The beam wanted here carries both front casters and rocks about a pin along the direction of travel, so that they share the load on an uneven floor.

Heights are from the ground, lengths from the casters' common line.
- Casters: 100 mm to each side of the middle, mounting faces 105 high, plates 100 across by 80 along, four M8 screws at 80 × 60. The wheels run 18 mm off the swivel axis.
- Pivot: a steel hub 40 mm square and 58 long, centred on the line, with its top at 105 and its axis at 85.
- Above: a bridge plate at 128. It should end the rocking, but not before 2.5°.
- Behind: a fixed lug, 50 wide, from 32 to 40 mm.
- In front: a scanner, 56 wide, which starts at 34 mm and hangs down to 121.

Each caster pushes up with 3 kN at worst.

With only 23 mm between caster and bridge, a flat plate suits better than a box. I take S355, 310 × 80 × 15, laser-cut and tapped M8 for the casters. It lies on the hub and is welded to it.

The plate's top is at 120, which leaves 8 mm to the bridge. Its ends, 155 mm out, touch there at 3.0° either way. That lets a caster rise or fall by 5 mm.

Lug and scanner both stand in the plate's way near the middle, so a notch 66 wide on each side narrows it to 58 there, the hub's own length. This is also the weakest place. With its wheels turned outward, a caster pushes 118 mm from the middle, which is 98 mm from the hub's edge. There, 3 kN × 98 mm = 294 N m on 58 × 15 gives 135 MPa, well under the steel's yield. A thinner plate would gain swing, but its stress grows with the inverse square of its thickness.

The model, in OpenSCAD:

```openscad
// Swing axle. Shares the nose's load evenly between the two front casters.
//
// The plate's underside is z = 0, 105 above the ground; the casters' line is y = -450, and the front is toward -y.

$fn = 96;

CASTER_HOLES = [80, 60];
FRONT_CASTER = [100, -450];
SWING_AXLE = [310, 80, 15];
SWING_NOTCH = 66;
ROCKER_HUB = [48, 58];
BOTH = [1, -1];

function grid(across, along, centre = [0, 0]) =
    [for (i = BOTH, j = BOTH) centre + [i * across / 2, j * along / 2]];

CASTERS = [for (side = BOTH) [side * FRONT_CASTER[0], FRONT_CASTER[1]]];
AXLE_TAP = 8;
AXLE_TAPS = [for (caster = CASTERS) each grid(CASTER_HOLES[0], CASTER_HOLES[1], caster)];

module rounded_rectangle(width, height, r) {
    offset(r = r)
        square([width - 2 * r, height - 2 * r], center = true);
}

// A cut plate, with the holes that are drilled afterwards.
module plate_of(thickness, diameter, places) {
    linear_extrude(thickness)
        difference() {
            children();
            for (place = places)
                translate(place)
                    circle(d = diameter);
        }
}

module swing_axle_flat() {
    translate([0, FRONT_CASTER[1]])
        difference() {
            rounded_rectangle(SWING_AXLE[0], SWING_AXLE[1], 8);
            for (side = BOTH)
                translate([0, side * (ROCKER_HUB[1] + SWING_AXLE[1]) / 2])
                    rounded_rectangle(SWING_NOTCH, SWING_AXLE[1], 3);  // room for the lug and the scanner
        }
}

plate_of(SWING_AXLE[2], AXLE_TAP, AXLE_TAPS)
    swing_axle_flat();
```
